Design the fixed housing of a robot vacuum's right drive wheel (right as seen from below), 100,000 a year, for dust and hair. The datum is where the arm's pivot axis crosses the wheel's mid-plane: x outboard, y forward, z up. The axle, 50.7 mm behind the pivot, swings from 5.5° to 36.5° below it with a 70 x 18.5 mm wheel. The arm's journals are 27.7 mm across at x = −12.4 and 8 mm at x = 28. Its upright lever, 4 mm thick and spanning x = 12.8 to 25.7, needs end stops 18.7 mm from the pivot. Hanging, it presses a 5.3 x 6.5 x 13.3 mm microswitch at (24.4, −10.5, 24.2). A tension spring pulls the lever rearward from (16.5, −6.9, 25.6), with seats 53.5 mm apart then and 18 N at work. The floor pan offers screw posts, 5.5 mm across and cored for 2.6 mm screws, at z = −20.3, at (−5.8, −94), (20.3, −79) and (−1.8, 21.8), and saddles under both journals. Height ends at z = 36.

The arm has to go in complete with its wheel, so both bearings are forks open to the floor, 28 and 8.3 mm wide. The arm drops in, and the pan's saddles close them. The forks' edges lean 3°, which lets the mould halves shut on each other there without slides.

I mould the housing in ABS with 2 mm walls. A round hood follows the wheel at its highest point with 1.5 mm of clearance. The lever passes through a slot in the roof, and the slot's two ends are the stops. A sleeve beside it grips the microswitch.

The spring's post is the hard spot. It stands 8.1 mm tall to the line of pull and is 4 mm square with rounded corners: 18 x 8.1 / 9.6 = 15 MPa, all day, which would make ABS creep. A web to the hood and a cheek brace its lower 6 mm, and a barb keeps the spring's eye on.

Two of the three screw ears have collars that locate on the posts, one round and one slotted.

The model, in FreeCAD:

```python
"""Wheel housing right, drawn in the robot's own axes with its underside up: x outboard, y forward, z toward the floor.
The brief's datum lies at (117.75, 55.5, 59) here, and its z is 59 minus this z. The horn is the arm's lever."""

import math
import FreeCAD as App
import Part
from FreeCAD import Vector

WALL = 2.2
THIN = 2
DRAFT = 0.6
SHUT = 3  # the lean of an edge along which the mould's halves shut on each other, degrees
SHUT_SLANT = math.tan(math.radians(SHUT))
COVE = THIN / 2  # radius of the inside corners between walls
PILOT_L = 2.1
CLEAR_L = 2.9
SHRINK_PLAY = 0.004  # the distance between two places may differ by this share from one moulding to another
SWITCH, SLEEVE_H, SLEEVE_FRONT = (5.3, 6.5, 13.3), 6, 1.38  # sealed long-stroke microswitch, and the sleeve that grips it
PLUNGER = 4
PLUNGER_Z = 3
LIFT_PRESS = 1.8
WHEEL_D = 70
PIVOT = (55.5, 59)
ARM_HANG = 36.5
ARM_SWING = 31
WHEEL_STAGES = [(0.5, 12, 32), (0.5, 12, 34), (0.6, 12, 34), (0.6, 12, 36)]  # module, pinion, wheel: 64:1
ARM_L = sum(m * (a + b) / 2 for m, a, b in WHEEL_STAGES)
HORN_ANGLE = 110
HORN_T = 4
HORN_HOOK = 26.5
HORN_TIP = 30
HOUSING_RIM, SHOULDER = 79.3, 41.5  # wheel housing
HOUSING_EARS = [(112, -38.5), (138, -23.5), (116, 77.3)]
ARM_SPRING_X = 134.2
ARM_SPRING_L = 46
NECK = 1.3  # depth of the notch in the horn's tip, where the spring's eye pulls
ANCHOR, BRACE_Z = 4, 35.5  # the spring's post on the housing, and the top of its brace


def polar(r, angle):
    return r * math.cos(math.radians(angle)), r * math.sin(math.radians(angle))


def outline(points):
    """A polygon with right angles; the third number in a point rounds that corner."""
    corners = []
    for k, (x, y, r) in enumerate(points):
        p = Vector(x, y, 0)
        u = (Vector(*points[k - 1][:2], 0) - p).normalize()
        v = (Vector(*points[(k + 1) % len(points)][:2], 0) - p).normalize()
        corners.append((p + u * r, p + (u + v) * (r * (1 - math.sqrt(0.5))), p + v * r))
    edges = []
    for k, (start, middle, end) in enumerate(corners):
        edges.append(Part.LineSegment(corners[k - 1][2], start).toShape())
        if points[k][2]:
            edges.append(Part.Arc(start, middle, end).toShape())
    return Part.Wire(edges)


# Each plan below is a function that gives the wire, drawn in by the given distance.

def rect(x0, x1, y0, y1, r=0):
    def plan(by=0.0):
        c = r - by if r else 0
        return outline([(x0 + by, y0 + by, c), (x1 - by, y0 + by, c), (x1 - by, y1 - by, c), (x0 + by, y1 - by, c)])
    return plan


def tile(w, h, centre):
    x, y = centre
    return rect(x - w / 2, x + w / 2, y - h / 2, y + h / 2)


def disc(d, centre):
    return lambda by=0.0: Part.Wire([Part.makeCircle(d / 2 - by, Vector(*centre, 0))])


def link(a, da, b, db=None):
    """Two circles and the tangents between them."""
    ra, rb, way = da / 2, (db or da) / 2, math.degrees(math.atan2(b[1] - a[1], b[0] - a[0]))
    open_ = math.degrees(math.acos((ra - rb) / math.hypot(b[0] - a[0], b[1] - a[1])))

    def plan(by=0.0):
        def on(c, r, t):
            return Vector(*c, 0) + Vector(*polar(r - by, way + t), 0)
        return Part.Wire([
            Part.Arc(on(a, ra, open_), on(a, ra, 180), on(a, ra, -open_)).toShape(),
            Part.LineSegment(on(a, ra, -open_), on(b, rb, -open_)).toShape(),
            Part.Arc(on(b, rb, -open_), on(b, rb, 0), on(b, rb, open_)).toShape(),
            Part.LineSegment(on(b, rb, open_), on(a, ra, open_)).toShape()])
    return plan


def prism(plan, z0, z1, taper=DRAFT):
    """The plan extruded from z0 to z1, narrowing by the draft as it goes."""
    start = plan(0).translated(Vector(0, 0, z0))
    if not taper:
        return Part.Face(start).extrude(Vector(0, 0, z1 - z0))
    end = plan(abs(z1 - z0) * math.tan(math.radians(taper))).translated(Vector(0, 0, z1))
    return Part.makeLoft([start, end], True, True)


def along_x(shape):
    """Turns a shape drawn in (y, z), with its depth along z, so that its depth runs along +x."""
    return shape.rotated(Vector(0, 0, 0), Vector(1, 1, 1), 120)


def rise(part, *bodies):
    """Adds bosses, ribs or walls to the part."""
    return part.fuse(list(bodies)).removeSplitter()


def sink(part, *bodies):
    """Cuts pockets or holes into the part."""
    return part.cut(list(bodies)).removeSplitter()


def hole_and_slot(d, first, second):
    """The hole locates a piece; the slot, which points at it, only keeps the piece from turning."""
    dx, dy = SHRINK_PLAY * (second[0] - first[0]), SHRINK_PLAY * (second[1] - first[1])
    return [disc(d, first), link((second[0] - dx, second[1] - dy), d, (second[0] + dx, second[1] + dy))]


def collars(part, centres, pilot, face, way, rim=3):
    """Two rings that go over the ends of screw posts, and locate the piece before it is screwed."""
    end = face + way * 1.5
    rings = [prism(disc(pilot + 2 * rim, c), face, end, 0).cut(prism(hole, face, end, 0))
             for c, hole in zip(centres, hole_and_slot(pilot + 3.6, *centres))]
    part = rise(part, *rings)
    return sink(part, *[prism(hole, end, end - way * 0.4, 45) for hole in hole_and_slot(pilot + 4.2, *centres)])


def housing_plan(by=0.0):
    """The rim of the right wheel housing."""
    return outline([(103.8 + by, -34 + by, 4 - by), (130.2 - by, -34 + by, 4 - by), (130.2 - by, -19 + by, 1 + by),
                    (147 - by, -19 + by, 4 - by), (147 - by, 72.8 - by, 5 - by), (103.8 + by, 72.8 - by, 3 - by)])


def switch_sleeve(part, place, root):
    """Grips a microswitch by its foot. Its front is slotted for the plunger. A post on the robot's top shell, a separate part, keeps the switch in."""
    (t, depth, w), (x, y, z) = SWITCH, place
    foot = z + w / 2
    mouth = foot - SLEEVE_H
    seat = rect(x + 0.02 - t / 2, x + t / 2 - 0.02, y + 0.02 - depth, y - 0.02)
    part = rise(part, prism(rect(x - t / 2 - 1.5, x + t / 2 + 1.5, y - depth - 1.5, y + SLEEVE_FRONT, 1), root, mouth))
    part = sink(part, prism(seat, mouth, foot, 0))
    part = sink(part, prism(lambda by: seat(by - 0.3), mouth, mouth + 0.4, 45))
    return sink(part, prism(rect(x - 1.3, x + 1.3, y - 1, y + 3), mouth, z + PLUNGER_Z + 1.3))


def arm_point(r, side, turn=0.0):
    """(y, z) of a point on the horn, r from the pivot and side toward the rear, with the arm turned in."""
    lean = math.radians(HORN_ANGLE - 90 - ARM_HANG + turn)
    return (PIVOT[0] + r * math.sin(lean) - side * math.cos(lean),
            PIVOT[1] - r * math.cos(lean) - side * math.sin(lean))


SPRING_Y, SPRING_Z = arm_point(HORN_TIP, HORN_T / 2 - 0.1)[0], arm_point(HORN_HOOK, NECK - HORN_T / 2)[1]  # the spring's coils begin at SPRING_Y; its line of pull lies at SPRING_Z
LIFT_SWITCH = (142.1, arm_point(22.9, HORN_T / 2 + 0.9)[0] + 1 - PLUNGER + LIFT_PRESS, SHOULDER - SWITCH[2] / 2)


def journal_slots():
    """The forks that take the arm's two journals; their edges lean, since the mould's halves shut along them."""
    def fork(d):
        return link(PIVOT, d, (PIVOT[0], 95), d + 2 * (95 - PIVOT[1]) * SHUT_SLANT)
    return [along_x(prism(fork(28), 100, 108, 0)), along_x(prism(fork(8.3), 143, 150, 0))]


ANCHOR_Y = SPRING_Y - ARM_SPRING_L
ANCHOR_BACK = ANCHOR_Y - ANCHOR


def anchor_window():
    """The opening in the housing's roof under the barb of the spring's anchor."""
    front, span = ANCHOR_BACK + 0.25, (SHOULDER + THIN + 0.5, SPRING_Z - 2)
    return prism(tile(3.5, 4.4, (ARM_SPRING_X, front)), *span, SHUT).common(
        prism(tile(10, 10, (ARM_SPRING_X, front - 5)), *span))


axle_in = (PIVOT[0] - ARM_L * math.cos(math.radians(ARM_HANG - ARM_SWING)),
           PIVOT[1] + ARM_L * math.sin(math.radians(ARM_HANG - ARM_SWING)))


def hood(by, top):
    """The round cover over the wheel, drawn in by the given distance, up to z = top."""
    drum = Part.makeCylinder((WHEEL_D + 7) / 2 - by, 35, Vector(100, *axle_in), Vector(1, 0, 0))
    sides = prism(rect(103.8 + by, 130.4 - by, -40, 60), HOUSING_RIM, 20)
    return drum.common(sides).common(Part.makeBox(400, 400, top, Vector(-200, -200, 0))).Solids[0]


def coved_shoulder():
    """A block that ends at the shoulder, with coves where the hood's front and outboard side rise from it."""
    def side(z):
        return 130.4 - (HOUSING_RIM - z) * math.tan(math.radians(DRAFT))
    rear, low, high = -22, 20, 45
    profile = Part.makePolygon([Vector(100, rear, low), Vector(side(low), rear, low), Vector(side(high), rear, high),
                                Vector(100, rear, high), Vector(100, rear, low)])
    drum = Part.makeCylinder((WHEEL_D + 7) / 2, 40, Vector(95, *axle_in), Vector(1, 0, 0))
    stub = Part.Face(profile).extrude(Vector(0, 82, 0)).common(drum)
    slab = Part.makeBox(50, 102, 80 - SHOULDER, Vector(100, rear, SHOULDER))
    block = slab.fuse(stub).removeSplitter().Solids[0]
    corners = []
    for edge in block.Edges:
        c = edge.CenterOfMass
        if abs(c.z - SHOULDER) < 0.01 and 0 < c.y < 40 and c.x < 135:
            corners.append(edge)
    block = block.makeFillet(COVE, corners)
    return rise(block, Part.makeBox(50, 23, 80 - SHOULDER, Vector(100, rear - 23, SHOULDER)))


wheel_room = hood(THIN, 50)
wheel_room = wheel_room.makeFillet(COVE, [e for e in wheel_room.Edges if e.CenterOfMass.z < 49])

part = prism(housing_plan, HOUSING_RIM, SHOULDER - 3.5).common(coved_shoulder())
part = rise(part, hood(0, SHOULDER + 1))
ears = [link((x, y), 8.2, (x, y + (4.5 if y < 0 else -4.5)), 9) for x, y in HOUSING_EARS]
part = rise(part, *[prism(ear, HOUSING_RIM, HOUSING_RIM - WALL, 0) for ear in ears])
room = prism(lambda by: housing_plan(THIN + by), HOUSING_RIM, SHOULDER + THIN)
room = room.makeFillet(COVE, [e for e in room.Edges if e.CenterOfMass.z < SHOULDER + THIN + 0.01])
part = sink(part, room)
part = sink(part, wheel_room)

part = sink(part, *journal_slots())
holes = hole_and_slot(CLEAR_L, *HOUSING_EARS[::2]) + [disc(CLEAR_L, HOUSING_EARS[1])]
part = sink(part, *[prism(hole, HOUSING_RIM, HOUSING_RIM - 3, 0) for hole in holes])
part = collars(part, HOUSING_EARS[::2], PILOT_L, HOUSING_RIM, 1)

# the horn's slot, whose ends stop the arm
out, home = arm_point(18.7, HORN_T / 2)[0], arm_point(18.7, -HORN_T / 2, ARM_SWING)[0]
part = sink(part, prism(rect(130.1, 144, out, home), SHOULDER, SHOULDER + THIN + COVE, 0))

# spring anchor, braced by a web to the hood and a cheek behind it, with a barb that keeps the loop on
part = rise(part, prism(rect(ARM_SPRING_X - ANCHOR / 2, ARM_SPRING_X + ANCHOR / 2, ANCHOR_BACK, ANCHOR_Y + 0.05, 1),
                        SHOULDER + 0.5, SPRING_Z - 5))
web = rect(129.3, ARM_SPRING_X + 3, ANCHOR_BACK, ANCHOR_BACK + THIN)
cheek = rect(ARM_SPRING_X + 1.2, ARM_SPRING_X + 3, ANCHOR_BACK - 5, ANCHOR_BACK + THIN)
brace = prism(web, SHOULDER + 0.5, BRACE_Z).fuse(prism(cheek, SHOULDER + 0.5, BRACE_Z)).removeSplitter()
part = rise(part, brace)
part = sink(part, anchor_window())
part = rise(part, prism(tile(2, 2.2, (ARM_SPRING_X, ANCHOR_BACK - 0.1)), SPRING_Z - 2, SPRING_Z - 5, 0))
part = switch_sleeve(part, LIFT_SWITCH, SHOULDER + 0.5)

result = part
Part.show(result)
```
